- Carries four legs along one side of a small underwater robot and folds with them, from hanging to level.
- Datum: middle of the upper edge, inner face. x runs along the body, depth downward.
- A flexible hinge holds it over 42 mm, with staple legs of 0.5 × 0.3 mm at x = ±0.65, ±9.35, ±11.15 and ±19.85, depth 0.65.
- Levers 0.3 mm thick cross it at x = ±13.65, from depth 1.1 to 3.3. Each pulls inward with 0.7 N at depth 2.4. They also carry the other two legs.
- Fixed stops meet the inner face at x = ±11.75 and ±15.5, depth 1.75 to 2.4.
- Two leg clamps, 3.3 mm wide, sit outside at x = ±4.5 and must lean 4° inward from depth 1.3.
- Two elastic ties, 0.5 × 0.3 mm in section at their ends, pivot at x = ±11.75, depth 3.5, 1.8 mm inward. They pull up to 0.3 N.
- Fresh water; 10 a year.

One piece has to meet fixed stops and carry leaning clamps and inward pivots, so I cut it flat from 0.3 mm clear PET by laser and bend it hot.

The sheet is 42 × 3.3 mm. Two 0.3 mm slits free a 13 mm wide apron, which bends 4° inward at a 1 mm radius while the sheet beside it stays flat.

Each lever gets a 0.35 mm slot, open at the lower edge and 1.1 mm deep, so the two half-lap. Above it 2.2 mm remains. With 0.7 N midway between stops 3.75 mm apart, the moment is 0.66 N mm and the stress 0.66 / (2.2 × 0.3² / 6) = 20 MPa, which PET bears.

The tie pivots are ears turned inward, each with a 0.65 mm eye that lets the tie's end turn. A 0.2 mm gate lets that end in when it is stretched thin, and then keeps it captive. The sheet is cut away round each ear's blank only from depth 2.5, so the stops still land on solid sheet.

The part in OpenSCAD (millimetres):

```openscad
/*
Side sheet, in its place on the robot: the datum is at (0, -10.92, 19.4), inward is +Y and depth runs toward -Z.

The layers are the robot's body, and the ribs carry its fixed stops. The supporters are the legs in the leaning clamps, or clips, and the drivers are the other two.
*/

$fn = 96;
eps = 0.01;

FOIL = 0.05;  // solid copper foil, glued down
SHEET = 0.2;  // polyester of the second layer
PLATE = 0.3;  // polyester of the first layer, the side sheets, the ribs, the levers and the clip spacers
STAND_H = 21;
LOWER_L = 42;
LOWER_W = 19;
DECK_Z = STAND_H + SHEET;  // top of the second layer
FOLD_R = 1.8;
SIDE_H = 3.3;
// centre of the fold's arc
FOLD_Y = LOWER_W / 2;
FOLD_Z = DECK_Z - FOLD_R;
LAP_T = 0.03;
SIDE_Y = FOLD_Y + FOLD_R - LAP_T - FOIL;  // outer face of a side sheet
INNER_Y = SIDE_Y - PLATE;
HEM_Z = FOLD_Z - SIDE_H;
// the middle of a sheet, which carries the supporters
APRON_W = 13;
APRON_Z = 18.1;
APRON_R = 1;
APRON_SLIT = 0.3;
LEAN = 4;  // the apron leans inward: lying, the straight supporters then reach the floor together with the drivers' lower edges
SLOT_W = PLATE + 0.05;  // for a lever, glued in
STRIP_L = 17;
ROOT_L = 4.5;
BLADE_L = STRIP_L - ROOT_L;
JAW_L = 6;
JAW_W = 3.3;
CLIP = JAW_W + 2 * FOIL;  // a clip is square over its foil
DRIVER_X = 15.5;
STAPLE_L = 9;
STAPLE_W = 0.5;
STAPLE_T = 0.3;
MID_STAPLE_X = 5;
STAPLE_HOLE = 0.7;
STAPLE_Z = BLADE_L + JAW_L + STAPLE_W / 2;  // the roots of the jaws are set against the crowns
CROWN_XS = [-DRIVER_X, -MID_STAPLE_X, MID_STAPLE_X, DRIVER_X];
STAPLE_XS = [for (x = CROWN_XS, way = [-1, 1]) x + way * (STAPLE_L - STAPLE_T) / 2];
LEVER_X = DRIVER_X - CLIP / 2 - PLATE / 2;
SLANT = 25;
HALF_LAP_Z = HEM_Z + 1.1;
RIB_X = 11.75;
STAY_GATE = 0.2;
EAR_IN = 1.8;
EAR_Z = 15.9;
EAR_H = 1.4;
EAR_EYE = 0.65;
EAR_R = 0.3;
EAR_ROOT = 0.8;
EAR_RELIEF = 0.3;
EAR_X = RIB_X + PLATE / 2 + EAR_R;
EAR_ROOM = 3.2;  // the sheet is cut away this far, round the ear's blank

function arc(r, angles) = [for (a = angles) r * [cos(a), sin(a)]];

// A rectangle that hangs from the middle of its upper edge.
module hanging(width, height) {
    translate([-width / 2, -height]) square([width, height]);
}

// The apron's profile in Y and Z, plumb down to the crease and leaning inward below it.
module apron_section() {
    top = APRON_Z + PLATE / 2;
    centre = [APRON_R - INNER_Y, APRON_Z];
    straight = APRON_Z - HEM_Z - (APRON_R + PLATE / 2) * LEAN * PI / 180;
    run = straight * [sin(LEAN), -cos(LEAN)];
    outer = [for (p = arc(APRON_R + PLATE, [180:1:180 + LEAN])) centre + p];
    inner = [for (p = arc(APRON_R, [180 + LEAN:-1:180])) centre + p];
    polygon(concat(
        [[-INNER_Y - PLATE, top]],
        outer,
        [outer[len(outer) - 1] + run, inner[0] + run],
        inner,
        [[-INNER_Y, top]]
    ));
}

// Flat, seen from outside, with its origin in the middle of the edge at the fold; the ears end where they turn inward.
module side_sheet_outline() {
    difference() {
        union() {
            hanging(LOWER_L, SIDE_H);
            for (way = [-1, 1])
                translate([way * (EAR_X + EAR_ROOT / 2), EAR_Z - FOLD_Z])
                    square([EAR_ROOT, EAR_H], center = true);
        }
        for (way = [-1, 1])
            translate([way * (EAR_X - EAR_ROOM / 2), EAR_Z + EAR_H / 2 + EAR_RELIEF - FOLD_Z])
                hanging(EAR_ROOM, SIDE_H);
        for (x = STAPLE_XS)
            translate([x, STAPLE_Z - FOLD_Z]) circle(d = STAPLE_HOLE);
        for (x = [-LEVER_X, LEVER_X])
            translate([x, HALF_LAP_Z - FOLD_Z]) hanging(SLOT_W, SIDE_H);
        for (way = [-1, 1])
            translate([way * (APRON_W + APRON_SLIT) / 2, APRON_Z + PLATE / 2 - FOLD_Z])
                hanging(APRON_SLIT, SIDE_H);
    }
}

// An ear from the origin toward +X, with its eye at length and the stay's gate below it.
module ear_outline(length) {
    difference() {
        union() {
            translate([0, -EAR_H / 2]) square([length, EAR_H]);
            translate([length, 0]) circle(d = EAR_H);
        }
        translate([length, 0]) {
            circle(d = EAR_EYE);
            rotate(SLANT) hanging(STAY_GATE, EAR_H);
        }
    }
}

// The quarter turn from the sheet into an ear, round the origin; its ends run on into both.
module ear_bend() {
    outer = EAR_R + PLATE;
    polygon(concat(
        [[eps, -outer]],
        arc(outer, [270:-5:180]),
        [[-outer, eps], [-EAR_R, eps]],
        arc(EAR_R, [180:5:270]),
        [[eps, -EAR_R]]
    ));
}

module side_sheet() {
    translate([0, -INNER_Y, FOLD_Z])
        rotate([90, 0, 0])
            linear_extrude(PLATE)
                difference() {
                    side_sheet_outline();
                    translate([0, APRON_Z - FOLD_Z]) hanging(APRON_W + APRON_SLIT, SIDE_H);
                }
    rotate([90, 0, 90])
        linear_extrude(APRON_W, center = true)
            apron_section();
    for (side = [0, 1])
        mirror([side, 0, 0]) {
            translate([EAR_X, EAR_R - INNER_Y, EAR_Z])
                linear_extrude(EAR_H, center = true)
                    ear_bend();
            translate([RIB_X, EAR_R - INNER_Y, EAR_Z])
                rotate([90, 0, 90])
                    linear_extrude(PLATE, center = true)
                        ear_outline(EAR_IN - EAR_R);
        }
}

side_sheet();
```
